- Carries a 50 g doll in a toy cart, holds the on-off switch, ties the front and side walls together and locates the rear wall.
- Distances are back from the front wall's inner face.
- Front wall: 4 mm thick, with a central opening of 14.3 × 4.3 mm.
- Side walls: 4 mm thick, inner faces 65 mm apart, with the same opening centred 33.75 mm back.
- Rear wall: 4 mm thick, inner face 67.5 mm back, with the same central opening. A cell holder lies flat against its far side. Its own tabs, with rings, hold it to the side walls.
- Rings for the seat's tabs: rubber, 8 mm bore, 2.5 mm cord, 2.4 mm once stretched.
- Switch: rim 15 × 10.5 mm, for a cut-out of 13.5 × 8.5 mm. With its connectors it reaches 13.5 mm below the seat. A rubber ring, 11 mm bore and 2.5 mm cord, is bought separately and stretched round its body, under the seat.
- Wheel axle: 6 mm across, 31.5 mm back, its centre 13 mm below the seat.
- The doll sits about 51 mm back.
- Pupils join and part the walls by hand. 2,000 a year.

The openings call for a flat 4 mm panel; plywood cut by laser carries a 0.5 N doll easily.

Its body is 65 × 67.5 mm, so its edges set the distance between the walls. Tabs 14 mm wide go through the front and both sides. Each has notches just outside the wall for a rubber ring, which a child stretches on and pulls off.

At the back the cell holder leaves no room for a ring. There the seat has only a plain tenon, 3.7 mm long, which ends inside the 4 mm wall. It locates that wall but does not hold it; the wall's own tabs do. Its corners are chamfered to find the opening.

The switch hangs deep enough to meet the axle, so its cut-out is centred 13.5 mm back, well ahead of the axle and of the doll. It lies on the centre line, 9 mm from the front edge. A 4 mm seat is too thick for the switch's clips to latch, so the ring round its body keeps it from lifting out.

The part in build123d (millimetres):

```python
"""Seat. The origin is the middle of the panel's underside, tabs left out; y points back, z up.

SWITCH_Y and DECK_Y count from the front wall's outer face, T ahead of its inner face.
"""

from build123d import *

SIDES = (1, -1)  # left, right
T = 4
TAB_L = 8.6  # from the shoulder to the tip
TAB_LEAD = 1  # lead-in at the tip
NOTCH = 1.5  # depth of the ring's notches
GROOVE = 1.9  # from the panel to the tab's head: it squeezes the ring by 12 to 29% on plywood of 3.8 to 4.2
UNDERCUT = 0.3  # the notches start inside the panel, so that the ring bears on the panel; a plain tenon ends there
CART_TAB = 14
CART_W, DECK_L = 65, 67.5  # between the walls
DECK_Y = T + DECK_L / 2
SWITCH_Y = 17.5
CUT_OUT_L, CUT_OUT_W = 13.5, 8.5  # for a KCD11 rocker switch


def tab(width):
    """A tab along +y from its shoulder, notched for a ring beyond the panel that it passes."""
    edge, neck = width / 2, width / 2 - NOTCH
    half = [(edge, 0), (edge, T - UNDERCUT), (neck, T - UNDERCUT), (neck, T + GROOVE), (edge, T + GROOVE), (edge, TAB_L - TAB_LEAD), (edge - TAB_LEAD, TAB_L)]
    with BuildSketch() as outline:
        Polygon(*half, *[(-x, y) for x, y in reversed(half)], align=None)
    return outline.sketch


def deck():
    """The seat's outline: a panel with a ringed tab into the front and each side, and a plain tenon into the rear wall."""
    with BuildSketch() as outline:
        Rectangle(CART_W, DECK_L)
        with Locations((0, DECK_L / 2)):
            Rectangle(CART_TAB, T - UNDERCUT, align=(Align.CENTER, Align.MIN))
        chamfer(outline.vertices().group_by(Axis.Y)[-1], TAB_LEAD)
        with Locations(Location((0, -DECK_L / 2), 180), *[Location((s * CART_W / 2, 0), -90 * s) for s in SIDES]):
            add(tab(CART_TAB))
    return outline.sketch


with BuildPart() as seat:
    with BuildSketch():
        add(deck())
        with Locations((0, SWITCH_Y - DECK_Y)):
            Rectangle(CUT_OUT_L, CUT_OUT_W, mode=Mode.SUBTRACT)
    extrude(amount=T)

result = seat.part
```
